Under a broom head's steel column hangs the worm gearbox that turns the brush, and the two need a joint. Heights are from the gearbox's top face. The gearbox has a 105 mm flange, 8 mm thick, a recess 70 mm across and 4 mm deep, and four 6.6 mm holes on an 85 mm circle, reached only from below. The column ends in a 54 mm spigot from 28 to 34 mm. Below it, down to 19 mm, hangs the end of a fixed pivot pin with a 53 mm bush flange, a 50 mm washer and a circlip, which is fitted from below before the gearbox. A snagged brush twists the joint with 420 N m. Thirty a year, for outdoor use.

Gearbox and column must share one axis, because a shaft runs through both. A turned foot puts both centring diameters on one piece. S235 welds readily to the column.

At the bottom, a 69.95 mm spigot, 3 mm long, enters the gearbox's recess. The flange matches the gearbox's 105 mm and is 10 mm thick, tapped M6. The bolts can only come from below, and an M6 x 16 leaves 8 mm of thread beyond the gearbox's flange.

A 68 mm collar rises to the column's shoulder. Its bore is 60 mm, so bush flange, washer and circlip have room, and pliers reach in before the gearbox is on. Over the last 6 mm it narrows to 54.05 mm and centres the column for welding.

The collar's 4 mm wall sees only 17 MPa from 420 N m. Each bolt takes 420 / (4 x 0.0425) = 2.5 kN.

The model, in CadQuery:

```python
"""Column foot. The gearbox's top face, from which the brief measures heights, lies at z = -143 here; z points up."""

import cadquery as cq

BRUSH_Z = -223
WORM_FACE = BRUSH_Z + 80
FOOT_T = 10
WORM_FLANGE, WORM_SPIGOT, WORM_CIRCLE = 105, 70, 85  # IEC 71 B14, with M6 and a shaft of 14
COLUMN_END_D = 54
COLUMN_LOW = WORM_FACE + 28
FOOT_TOP = COLUMN_LOW + 6
COLUMN_FOOT = [(WORM_SPIGOT - 0.05, WORM_FACE - 3, WORM_FACE), (WORM_FLANGE, WORM_FACE, WORM_FACE + FOOT_T), (68, WORM_FACE + FOOT_T, FOOT_TOP)]
COLUMN_FOOT_BORE = [(60, WORM_FACE - 3, COLUMN_LOW), (COLUMN_END_D + 0.05, COLUMN_LOW, FOOT_TOP)]


def contour(steps, inside=False, edge=0.5):
    """The (diameter, z) corners of a turned outside or bore of (diameter, from, to) steps, with its edges chamfered."""
    way, points = -1 if inside else 1, []
    sizes = [d * way for d, _, _ in steps]
    for k, (d, low, high) in enumerate(steps):
        broken = [not 0 <= n < len(steps) or sizes[n] < sizes[k] - 2.5 * edge for n in (k - 1, k + 1)]
        points += [(d - 2 * edge * way, low), (d, low + edge)] if broken[0] else [(d, low)]
        points += [(d, high - edge), (d - 2 * edge * way, high)] if broken[1] else [(d, high)]
    return points


half_section = [(d / 2, z) for d, z in contour(COLUMN_FOOT) + contour(COLUMN_FOOT_BORE, True)[::-1]]

foot = cq.Workplane("XZ").polyline(half_section).close().revolve(360, (0, 0, 0), (0, 1, 0))

worm_holes = (
    cq.Workplane("XY", origin=(0, 0, WORM_FACE))
    .polarArray(WORM_CIRCLE / 2, 45, 360, 4)
    .circle(6 / 2)
    .extrude(FOOT_T)
)

result = foot.cut(worm_holes)
```
